Design the bottom plate of a palletizing robot's welded base, which bolts to a faced steel pedestal. All positions are from the swing axis. The pedestal offers eight M20 threads at (±335, ±250) and (±250, ±335) mm and two 16 mm dowels at (310, −310) and (−310, 310). Its cable way is a 220 mm hole with a 120 mm wide slot, corners 15 mm, that runs out to 275 mm at 135°. On top, a drum of 740 mm outside diameter and an inner ring of 340 mm are welded on. At its foot the drum is open for 23° to each side of 135°, where a flat wall for the connectors stands 300 mm from the axis. Overturning reaches about 19 kN m in hard braking, and an overrun against the swing's stop twists the base with about 37 kN m. The hall is dusty, and yearly need is 300.

Overturning sets the thickness. The eight screws' distances from the axis give Σy² = 698,900 mm², so 19 kN m toward a screw, 418 mm out, puts 19 × 10⁶ × 418 / 698,900 = 11.4 kN on it. Six of the screws sit 48 mm outside the drum. Over some 130 mm of plate width, 25 mm thickness then bends at about 40 MPa, which S235 bears easily, welds included. The other two stand in front of the drum's opening, about 112 mm from its nearest end. There the same sum gives about 94 MPa, still under half of S235's yield.

The stop's blow is 37 / (8 × 0.418) = 11 kN a screw, which friction under tightened M20 screws can hold. The two dowels fix the position.

I flame-cut the plate and face, drill and ream it after welding, when the heat has done its pulling. It is 780 mm square with the corners cut 90 mm back. That leaves 20 mm outside the drum for its weld, and the dowels stay about 50 mm from the edge. The cable way is cut to the pedestal's shape. Screw holes are 22 mm.

The model, in build123d:

```python
"""Base foot."""

import math
from types import SimpleNamespace as Sizes
from build123d import *

def corners(x, y):
    return [(x, y), (-x, y), (-x, -y), (x, -y)]


CLEAR = {3: 3.4, 4: 4.5, 5: 5.5, 6: 6.6, 8: 9, 10: 11, 12: 13.5, 16: 17.5, 20: 22}
BASE = Sizes(side=780, foot=25, drum=740, wall=10, height=310, rim=15, rim_hole=650, window=23, window_height=190, niche=135)
BASE_SCREWS = [*corners(335, 250), *corners(250, 335)]
BASE_DOWEL, BASE_DOWELS = 16, [(310, -310), (-310, 310)]
HARNESS_WAY = Sizes(d=220, width=120, end=275, clamp=(210, -6, 54), depth=620)  # the cable way: its hole, and the slot's width and end; the rest places the cables
DOWN = (Align.CENTER, Align.CENTER, Align.MAX)


def outline(*nodes):
    """A face through corners (x, y) or (x, y, radius) and round eyes; counter-clockwise if it has eyes."""
    nodes = [(*n, 0, 0)[:4] for n in nodes]
    lines = []
    for a, b in zip(nodes, nodes[1:] + nodes[:1]):
        run = Vector(b[:2]) - Vector(a[:2])
        way = run.normalized().rotate(Axis.Z, math.degrees(math.asin((a[3] - b[3]) / run.length)))
        out = Vector(way.Y, -way.X)
        lines.append((Vector(a[:2]) + out * a[3], Vector(b[:2]) + out * b[3], way))
    turns = []
    for node, (_, end, before), (start, _, after) in zip(nodes, lines[-1:] + lines[:-1], lines):
        angle = math.atan2(before.cross(after).Z, before.dot(after))
        if node[3]:
            centre = Vector(node[:2])
            turns.append((end, centre + (end - centre).rotate(Axis.Z, math.degrees(angle) % 360 / 2), start))
        elif node[2]:
            back = node[2] * math.tan(abs(angle) / 2)
            turns.append((end - before * back, end + (after - before).normalized() * node[2] * (1 / math.cos(angle / 2) - 1), end + after * back))
        else:
            turns.append((end,))
    edges = []
    for turn, following in zip(turns, turns[1:] + turns[:1]):
        edges += [Edge.make_three_point_arc(*turn)] if len(turn) == 3 else []
        edges.append(Edge.make_line(turn[-1], following[0]))
    face = Face(Wire(edges))
    return face if face.normal_at().Z > 0 else -face


def disc(d):
    return Face(Wire.make_circle(d / 2))


def oblong(length, width, radius=0):
    return outline(*[(x, y, radius) for x, y in corners(length / 2, width / 2)])


def level(z):
    return Plane.XY.offset(z)


def plate(face, thick, z=0):
    extrude(Pos(0, 0, z) * face, thick, dir=(0, 0, 1))


def holes(plane, points, d, depth):
    with Locations(plane), Locations(*points):
        Cylinder(d / 2, depth, align=DOWN, mode=Mode.SUBTRACT)


def harness_way():
    """A hole on the swing's axis, with a slot toward the connectors."""
    return disc(HARNESS_WAY.d) + Rot(0, 0, BASE.niche) * Pos(HARNESS_WAY.end / 2, 0) * oblong(HARNESS_WAY.end, HARNESS_WAY.width, 15)


def foot_outline():
    half, cut = BASE.side / 2, 90
    return (outline(*[(*Vector(half, side * (half - cut)).rotate(Axis.Z, 90 * k),)[:2] + (20,) for k in range(4) for side in (-1, 1)]) - harness_way()).face()


with BuildPart() as foot:
    plate(foot_outline(), BASE.foot)
    holes(level(BASE.foot), BASE_DOWELS, BASE_DOWEL, BASE.foot)
    holes(level(BASE.foot), BASE_SCREWS, CLEAR[20], BASE.foot)

result = foot.part
```
